The hollow base of a robot arm is open underneath, where the wiring lies in a loose coil that winds and unwinds as the arm turns ±170°. Design the plate that closes it and anchors the coil's lower end.

Origin on the base's axis, x forward, y left; heights from the surface that the base stands on:
- The base has a round recess, 147 mm across, whose floor is 5 mm up. The opening inside it is 124 mm.
- Four M3 threads stand on a 136 mm circle, at 60° and 120° to either side of x.
- Button-head screws, with heads 1.65 mm high, are used here. Nothing may touch the stand.
- A cable bracket, 1.5 mm thick, stands on a 3 mm spacer above the plate at (−30, 28), held by an M3 × 8 screw from above.
- It comes off for access to the wiring. Dry hall, unpainted inside.

The height is what matters here. Of the 5 mm in the recess, the screw heads need 1.65, so a 3 mm plate leaves them 0.35 mm clear of the stand. Anything 0.4 mm thicker would put the base on its screw heads.

I laser-cut it from mild steel and zinc-plate it. It is a plain disc of 146 mm, which drops into the recess with 0.5 mm all round and rests on an 11 mm wide ledge. Four 3.4 mm holes match the base's threads.

The cable bracket is screwed straight into the plate. Steel of 3 mm gives an M3 six turns of thread, so no nut is needed underneath, where there would be no room for one. The M3 × 8 screw passes 4.5 mm of bracket and spacer and comes out 0.5 mm below the plate, still 1.5 mm off the stand. The coil's end is thus tied to the same piece that closes the base.

The model, in build123d:

```python
"""Floor plate."""

from math import acos, atan2, cos, degrees, hypot, pi, radians, sin, sqrt
from types import SimpleNamespace as Sizes
from build123d import *

J2_HEIGHT = 345
UPPER_ARM = 305
J1_SEAM = 182
SEAM_GAP = 1
TRAVEL = {"J1": (-170, 170), "J2": (-120, 120), "J3": (-125, 155), "J4": (-270, 270), "J5": (-120, 120), "J6": (-360, 360)}
STOCK = 1.5  # on cast faces that are machined
LEAD_IN = 0.4  # chamfer on bores, spigots and shaft ends
KEYS = {10: (3, 1.8, 1.4), 11: (4, 2.5, 1.8)}  # DIN 6885, by the shaft: width, depth in the shaft, depth in the hub
KEY_LENGTH = 10
PITCH = {2: 0.4, 2.5: 0.45, 3: 0.5, 4: 0.7, 5: 0.8, 6: 1, 8: 1.25, 10: 1.5, 12: 1.75}
CLEAR = {2: 2.4, 2.5: 2.9, 3: 3.4, 4: 4.5, 5: 5.5, 6: 6.6}


def circle(d, count, first=0, about=(0, 0)):
    """Places on a pitch circle; count is a number, or a list of angles."""
    angles = count if isinstance(count, list) else [360 * k / count for k in range(count)]
    return [(about[0] + d / 2 * cos(radians(first + a)), about[1] + d / 2 * sin(radians(first + a))) for a in angles]


def corners(u0, u1, v0, v1, r=0):
    """The corner circles (u, v, r) of a rounded rectangle, or without r its corner points."""
    return [(u, v, r) if r else (u, v) for u, v in ((u0 + r, v0 + r), (u1 - r, v0 + r), (u1 - r, v1 - r), (u0 + r, v1 - r))]


HOLLOW1 = Sizes(od=110, ring=24, length=37, pcd=102, bolt=4, bolts=12, out=86, out_pcd=76, out_bolts=12, dowels=[], cam=61, cam_width=10,
                shaft=25, bore=21, rotor_seat=28, bearing=(25, 37, 7), seal=(25, 32, 4), o_ring=(65, 1.5), housing=93, stator=(46, 76, 27),
                brake=(71, 19), brake_pcd=62, sleeve=(17, 20), sleeve_neck=(19, 8.2), spring_strip=(3, 0.4), housing_o_ring=(90, 1.5))
HOLLOW4 = Sizes(od=80, ring=17, length=27, pcd=74, bolt=3, bolts=12, out=60, out_pcd=53, out_bolts=[-30, 0, 30, 150, 180, 210], dowels=[90],
                cam=42, cam_width=8, shaft=20, bore=17, rotor_seat=23, bearing=(20, 32, 7), seal=(20, 28, 4), o_ring=(45, 1), housing=66,
                stator=(33, 50, 23), brake=(50, 14), brake_pcd=42, sleeve=(13, 16), sleeve_neck=(15, 4.8), spring_strip=(2.8, 0.35), housing_o_ring=(63, 1.5))
HOUSING_FLANGE = 5
BELL = 7
ENCODER = 11
HUB = 5
TAIL_CAP = Sizes(flange=3, land=4, play=0.2)
for m in (HOLLOW1, HOLLOW4):
    m.bell_face = -(HOUSING_FLANGE + m.stator[2] + 4)
    m.bell_pcd = (m.stator[1] + m.housing) / 2
    m.brake_face = m.bell_face - BELL
    m.rear_bearing = m.brake_face + 1
    m.encoder_face = m.brake_face - m.brake[1]
    m.encoder_back = m.encoder_face - ENCODER
    m.tail = m.encoder_back - HUB
    m.cap_end = m.tail - 1 - TAIL_CAP.land
    m.cam_end = m.length - 2
    m.earth_at = (0, -m.bell_pcd / 2)
    m.set_screws = [m.cam_end - m.cam_width - HUB / 2, m.encoder_face - HUB / 2, m.tail + HUB / 2]
MOTOR2 = Sizes(size=60, corner=22, stator=66, brake=26, encoder=18, pilot=24, pcd=40, bolt=4, shaft=11, reach=21)
MOTOR3 = Sizes(size=60, corner=22, stator=50, brake=26, encoder=18, pilot=24, pcd=40, bolt=4, shaft=11, reach=19)
MOTOR5 = Sizes(size=40, corner=14, stator=38, brake=18, encoder=14, pilot=18, pcd=30, bolt=3, shaft=6, reach=10)
GEAR2 = Sizes(od=107, flange=10, body=86, length=46, pcd=96, bolt=5, bolts=10, out=58, race=16, out_pcd=44, out_bolt=6, out_bolts=8,
              recess=(28, 3), through=21, cam=61, cam_width=12, shaft=10, hub=(18, 16), sunk=3.5, end_screw=4)
GEAR3 = Sizes(od=70, flange=24, body=57, length=38, pcd=64, bolt=3, bolts=12, out=48, race=13, out_pcd=38, out_bolt=5, out_bolts=6,
              recess=(28, 3), through=21, cam=49, cam_width=10, shaft=10, hub=(18, 16), sunk=3.5, end_screw=4)
GEAR5 = Sizes(od=55, flange=14, body=42, length=20, pcd=49, bolt=3, bolts=[-30, 0, 30, 150, 180, 210], out=35, race=9, out_pcd=28,
              out_bolt=3, out_bolts=6, recess=(19, 8.5), through=13.5, cam=35, cam_width=6, shaft=6, hub=(11, 9), sunk=2.5, end_screw=3)
BELT_PITCH = 3
TRUNNION = Sizes(bearing=(35, 47, 7), bore=29, plug=38, flange=(58, 3), pcd=49, bolt=4, neck=7.5)
WRIST_TRUNNION = Sizes(bearing=(25, 32, 4), bore=21, plug=27, flange=(42, 2), pcd=35, bolt=3, neck=6)
FORK2 = Sizes(side=-1, z=J2_HEIGHT, half=54, ear=56, face=55, seat=63.5, hub=72.5, seam=76, gear=GEAR2, motor=MOTOR2, trunnion=TRUNNION,
              plug=60, flange=(82, 5), pcd=71, bolt=5, bolts=8, bearing=(12, 24, 6), teeth=(32, 38), belt=(339, 9), motor_x=9, plate=4, dish=0)
FORK3 = Sizes(side=1, z=UPPER_ARM, half=45.5, ear=47.5, face=46, seat=52.5, hub=60, seam=64, gear=GEAR3, motor=MOTOR3, trunnion=TRUNNION,
              plug=50, flange=(68, 3), pcd=59, bolt=4, bolts=8, bearing=(12, 24, 6), teeth=(33, 36), belt=(411, 9), motor_x=-23, plate=4, dish=0)
FORK5 = Sizes(side=1, z=0, half=26, ear=28, face=35, seat=36, hub=41, seam=36, gear=GEAR5, motor=MOTOR5, trunnion=WRIST_TRUNNION,
              plug=56, flange=(69, 2.5), pcd=62.5, bolt=3, bolts=4, bearing=(8, 16, 5), teeth=(30, 31), belt=(255, 6), motor_x=14, plate=2.5, dish=2.5)
CARRIER_LIP = 1
for f in (FORK2, FORK3, FORK5):
    f.axis = (0, f.z)
    f.far_seat = f.half + f.trunnion.neck
    f.centres = (f.belt[0] - BELT_PITCH * sum(f.teeth) / 2) / 2
    f.motor_at = (f.motor_x, f.z - sqrt(f.centres ** 2 - f.motor_x ** 2))
    f.lean = degrees(atan2(f.motor_x, f.z - f.motor_at[1]))
    f.pulley_face, f.pulley_width = f.hub + 0.5 - f.dish, f.belt[1] + 2
    f.inner_bearing, f.outer_bearing = f.face - f.gear.recess[1], f.hub - CARRIER_LIP - f.bearing[2]
    f.cap = f.face - f.gear.length
    f.washer_seat, f.cam_shoulder = f.cap + 2 + f.gear.sunk, f.cap + 2 + f.gear.hub[1]
    f.keys = [f.cam_shoulder - 1 - KEY_LENGTH / 2, f.pulley_face + f.pulley_width / 2] if f.gear.shaft in KEYS else []
    f.shaft_ends = (f.washer_seat + 0.3, f.pulley_face + f.pulley_width + (1 if f.keys else 0))
FORK2.plate_outline = FORK3.plate_outline = [(0, 0, 25.5), (20.5, 54, 5), (-20.5, 54, 5)]
FORK2.plate_slots = FORK3.plate_slots = corners(-20, 20, 36, 51)
FORK5.plate_outline = corners(-19, 19, -33, 33, 5)
FORK5.plate_slots = [(-9, -27.5), (9, -27.5), (7, 28.2), (-7, 28.2)]
FORK2.plate_thread, FORK3.plate_thread, FORK5.plate_thread = 7, 11, 11
FORK2.set_screw, FORK3.set_screw, FORK5.set_screw = (4, 6), (4, 6), (3, 4)
BUFFER = (10, 5)
FORK2.stop = Sizes(d=12, length=25, dog=(8.5, 6), radius=42, angle=145, slot=(BUFFER[0], 6), boss=22, beyond=13, travel=TRAVEL["J2"])
FORK3.stop = Sizes(d=10, length=20, dog=(7, 5), radius=36.5, angle=90, slot=(BUFFER[0], 5.5), boss=18, beyond=13.7, travel=TRAVEL["J3"])
for f in (FORK2, FORK3):
    f.stop.at = circle(2 * f.stop.radius, [f.stop.angle], about=f.axis)[0]
    f.stop.top = f.half - f.stop.slot[1] + 1 + f.stop.length
    f.stop.ends = [f.stop.angle + f.stop.travel[0] - f.stop.beyond, f.stop.angle + f.stop.travel[1] + f.stop.beyond]
FORK2.datum, FORK3.datum, FORK5.datum = (34, -24), (10, -36), (36, -6)
FOOT = 160
FOOT_HEIGHT = 17
FOOT_BOLTS = 135
FOOT_SEAT = 14
FOOT_DOWELS = [(49, -72), (49, 72)]
BASE_TOP = J1_SEAM - SEAM_GAP / 2
BOX_REAR, BOX_HALF, BOX_TOP = -150, 58, 158
J1_GEAR_FACE, DECK = 119, 10
DECK_TOP = J1_GEAR_FACE - HOUSING_FLANGE
J1_STOP = (-94, 0, 171)  # a pin in a urethane sleeve, which the shoulder's lug meets a degree past the travel
FLOOR_LEVEL, FLOOR_PLATE = 5, (146, 3)
FLOOR_SCREWS = [60, 120, 240, 300]  # in the full wall, beside the passage to the rear box
PANEL = (-49, 49, 12, 148)
BATTERY_LID = (-142, -76, 26, 146)
OUTPUT_PLATE = Sizes(od=148, thick=10, pcd=136, spigot=124, face=J1_GEAR_FACE + HOLLOW1.length)
SKIRT_FACE = OUTPUT_PLATE.face + OUTPUT_PLATE.thick
BRACKET_SPACERS = {"base": 3, "turret": 15}
BRACKETS = {
    "base": ("+Z", FLOOR_LEVEL + BRACKET_SPACERS["base"], (-30, 28), (-1, -1, 0)),
    "turret": ("+Z", SKIRT_FACE + 2 + BRACKET_SPACERS["turret"], (0, 46), (0, -1, 0)),
    "ear": ("+Y", FORK2.far_seat + 3, (0, 308), (0, 0, -1)),
    "neck": ("-Y", 30, (-22, 86), (0, 0, -1)),
    "arm": ("-Y", -FORK3.far_seat - 3, (3.5, 180), (0, 0, -1)),
    "elbow": ("-Y", -5, (-10, 14), (1, 0, 2)),
    "forearm": ("-Y", 6, (-2, -105), (1, 0, -6)),
    "fork": ("-Y", -FORK5.far_seat - 3, (-17, -70), (0, 0, 1)),
}


def faced(face, level, span, stock=6):
    return Sizes(kind="face", face=face, level=level, span=span, stock=stock)


def pocket(face, level, circles, stock):
    """A flat floor at that level, with all that stands up to stock above it taken away."""
    return Sizes(kind="pocket", face=face, level=level, circles=circles, stock=stock)


def spotfaces(face, level, places, d, stock=STOCK + 1):
    return Sizes(kind="spot", face=face, level=level, places=places, d=d, stock=stock)


def bore(face, level, at, d, depth, fit=True, cored=0):
    """cored: the diameter that is open already."""
    return Sizes(kind="bore", face=face, level=level, places=[at], d=d, depth=depth, fit=fit, cored=cored)


def drilled(face, level, places, d, depth, counterbore=None, countersink=None, reamed=False, flat_floor=False):
    return Sizes(kind="drill", face=face, level=level, places=places, d=d, depth=depth, counterbore=counterbore, countersink=countersink,
                 reamed=reamed, flat_floor=flat_floor)


def tapped(face, level, places, d, depth, through=False, swing=0):
    """swing: the angle by which the face is turned about z."""
    return Sizes(kind="tap", face=face, level=level, places=places, d=d, depth=depth, drill_depth=depth if through else depth + 3 * PITCH[d], swing=swing)


def side_face(side):
    return "+Y" if side > 0 else "-Y"


def lid_screws(span, edge=5):
    return corners(span[0] + edge, span[1] - edge, span[2] + edge, span[3] - edge)


def grown(circles, by):
    return [(u, v, r + by) for u, v, r in circles]


FOOT_HOLES = corners(-FOOT_BOLTS / 2, FOOT_BOLTS / 2, -FOOT_BOLTS / 2, FOOT_BOLTS / 2)
BASE_CUTS = {
    "seam": faced("+Z", BASE_TOP, (-88, 88, -88, 88)),
    "deck top": bore("+Z", DECK_TOP + 3, (0, 0), HOLLOW1.od + 3, 3, fit=False, cored=88),
    "module bore": bore("+Z", DECK_TOP, (0, 0), HOLLOW1.housing, DECK + 1, cored=88),
    "module screws": drilled("+Z", DECK_TOP, circle(HOLLOW1.pcd, HOLLOW1.bolts), CLEAR[4], DECK + 1),
    "stop seat": pocket("+Z", J1_STOP[2], corners(J1_STOP[0] - 14, J1_STOP[0] + 8.5, -16, 16, 4.5), 4),
    "stop screw": tapped("+Z", J1_STOP[2], [J1_STOP[:2]], 10, 19),
    "sole": faced("-Z", 0, (BOX_REAR - 6, 84, -84, 84)),
    "floor recess": bore("-Z", 0, (0, 0), FLOOR_PLATE[0] + 1, FLOOR_LEVEL, fit=False, cored=124),
    "floor screws": tapped("-Z", FLOOR_LEVEL, circle(FLOOR_PLATE[0] - 10, FLOOR_SCREWS), 3, 7),
    "deck underside": bore("-Z", DECK_TOP - DECK - 3, (0, 0), 113, 3, fit=False, cored=88),
    "dowel holes": drilled("-Z", 0, FOOT_DOWELS, 6, FOOT_HEIGHT + 4, reamed=True),
    "foot holes": drilled("-Z", 0, FOOT_HOLES, 10, FOOT_HEIGHT + 1),
    "panel seat": faced("-X", BOX_REAR, (-BOX_HALF - 3, BOX_HALF + 3, -3, BOX_TOP + 3)),
    "panel screws": tapped("-X", BOX_REAR, lid_screws(PANEL), 3, 7),
    "lid seat": pocket("+Y", BOX_HALF, grown(corners(*BATTERY_LID, 6), 1), 4),
    "lid screws": tapped("+Y", BOX_HALF, lid_screws(BATTERY_LID), 3, 8.5),
    **{f"bolt seat {k + 1}": pocket(side_face(y), y * 0.86, corners(x - 9.5 - 12 * (x < 0), x + 9.5 + 12 * (x > 0), FOOT_SEAT, 34, 3), 25) for k, (x, y) in enumerate(FOOT_HOLES)},
    "earth seat": spotfaces("+X", FOOT / 2 - 1, [(18, 8)], 12),
    "earth screw": tapped("+X", FOOT / 2 - 1, [(18, 8)], 4, 7),
}
CUT = Mode.SUBTRACT


def point(face, level, u, v):
    return Vector({"X": (level, u, v), "Y": (u, level, v), "Z": (u, v, level)}[face[1]])


def normal(face):
    return point(face, 1 if face[0] == "+" else -1, 0, 0)


def spot(face, level, at=(0, 0), x_dir=None):
    """A frame on a face, with z pointing out of it."""
    return Plane(point(face, level, *at), x_dir or point(face, 0, 1, 0), normal(face)).location


def spots(feature, lift=0):
    return [Rot(0, 0, getattr(feature, "swing", 0)) * spot(feature.face, feature.level, at) * Pos(0, 0, lift) for at in feature.places]


def arcs(circles, inset=0):
    """Start, middle and end of each arc of the outline that runs round the circles."""
    rounds = [(u, v, r - inset * (crown[0] if crown else 1)) for u, v, r, *crown in circles]
    leave = [atan2(b[1] - a[1], b[0] - a[0]) - acos((a[2] - b[2]) / hypot(b[0] - a[0], b[1] - a[1])) for a, b in zip(rounds, rounds[1:] + rounds[:1])]
    found = []
    for k, (u, v, r) in enumerate(rounds):
        turn = (leave[k] - leave[k - 1]) % (2 * pi) - (2 * pi if r < 0 else 0)
        found.append([(u + r * cos(leave[k - 1] + turn * t), v + r * sin(leave[k - 1] + turn * t)) for t in (0, 0.5, 1)])
    return found


def outline(circles, level, inset=0, face="+Y"):
    bends = [[point(face, level, *p) for p in arc] for arc in arcs(circles, inset)]
    return Wire([edge for a, b in zip(bends, bends[1:] + bends[:1]) for edge in (Edge.make_three_point_arc(*a), Edge.make_line(a[2], b[0]))])


def rod(at, d, start, end, face="+Y", draft=0):
    """A cylinder between two levels; with draft it narrows toward the second, where it has that diameter."""
    plane, length = Plane(point(face, start, *at), z_dir=point(face, end - start, 0, 0)), abs(end - start)
    return Solid.make_cone(d / 2 + draft * length, d / 2, length, plane) if draft else Solid.make_cylinder(d / 2, length, plane)


def spun(profile):
    """A solid of revolution about z from (r, z) points."""
    return Solid.revolve(Face(Wire.make_polygon([(r, 0, z) for r, z in profile])), 360, Axis.Z)


def hole_profile(c):
    """The half section of a round feature, from its floor to its mouth; z = 0 is the feature's level."""
    r = c.d / 2
    if c.kind == "spot":
        return [(r, 0), (r, c.stock)]
    if c.kind == "tap":
        core = (c.d - PITCH[c.d]) / 2
        return [(core, -c.drill_depth), (core, -c.depth), (r, -c.depth), (r, 0)]
    if c.kind == "bore" and c.fit:
        return [(r, -c.depth), (r, -LEAD_IN), (r + 2 * LEAD_IN, LEAD_IN)]
    if c.kind == "drill" and c.counterbore:
        d, depth = c.counterbore
        return [(r, -c.depth), (r, -depth), (d / 2, -depth), (d / 2, 0)]
    if c.kind == "drill" and c.countersink:
        return [(r, -c.depth), (r, r - c.countersink / 2), (c.countersink / 2, 0)]
    return [(r, -c.depth), (r, 0)]


def machine(cuts):
    """Takes the listed features, one after the other, out of the part being built."""
    for c in cuts.values():
        out = 1 if c.face[0] == "+" else -1
        if c.kind == "face":
            floor = Face(Wire.make_polygon([point(c.face, c.level, *p) for p in corners(*c.span)]))
            extrude(floor, c.stock, normal(c.face), mode=CUT)
        elif c.kind in ("pocket", "keyseat"):
            extrude(Face(outline(c.circles, c.level, face=c.face)), c.stock, normal(c.face), mode=CUT)
        elif c.kind in ("rebate", "gland"):
            add(spot(c.face, c.level) * spun(corners(c.inner / 2, c.outer / 2, 0, c.stock)), mode=CUT)
        elif c.kind == "arc":
            with BuildSketch(Plane.XZ.offset(-c.level - out)) as slot:
                SlotArc(Edge.make_circle(c.radius, Plane.XY, *c.angles), c.width)
            extrude(slot.sketch, c.depth + 1, -normal(c.face), mode=CUT)
        else:
            wall = hole_profile(c)
            with Locations(*spots(c)):
                add(spun([(0, wall[0][1]), *wall, (0, wall[-1][1])]), mode=CUT)


def flat_piece(face, level, thick, circles, **cuts):
    """A plate that lies on that face of its link."""
    return Sizes(face=face, level=level, thick=thick, top=level + thick * (1 if face[0] == "+" else -1), circles=circles,
                 cuts={name.replace("_", " "): c for name, c in cuts.items()})


FLOOR = flat_piece(
    "-Z", FLOOR_LEVEL, FLOOR_PLATE[1], [(0, 0, FLOOR_PLATE[0] / 2)], screw_holes=drilled("+Z", FLOOR_LEVEL, BASE_CUTS["floor screws"].places, CLEAR[3], 4),
    bracket_screw=tapped("+Z", FLOOR_LEVEL, [BRACKETS["base"][2]], 3, 4.5))
p = FLOOR

with BuildPart() as piece:
    if len(p.circles) == 1:
        add(rod(p.circles[0][:2], 2 * p.circles[0][2], p.level, p.top, p.face))
    else:
        extrude(Face(outline(p.circles, p.level, face=p.face)), p.thick, normal(p.face))
    machine(p.cuts)

result = piece.part
```
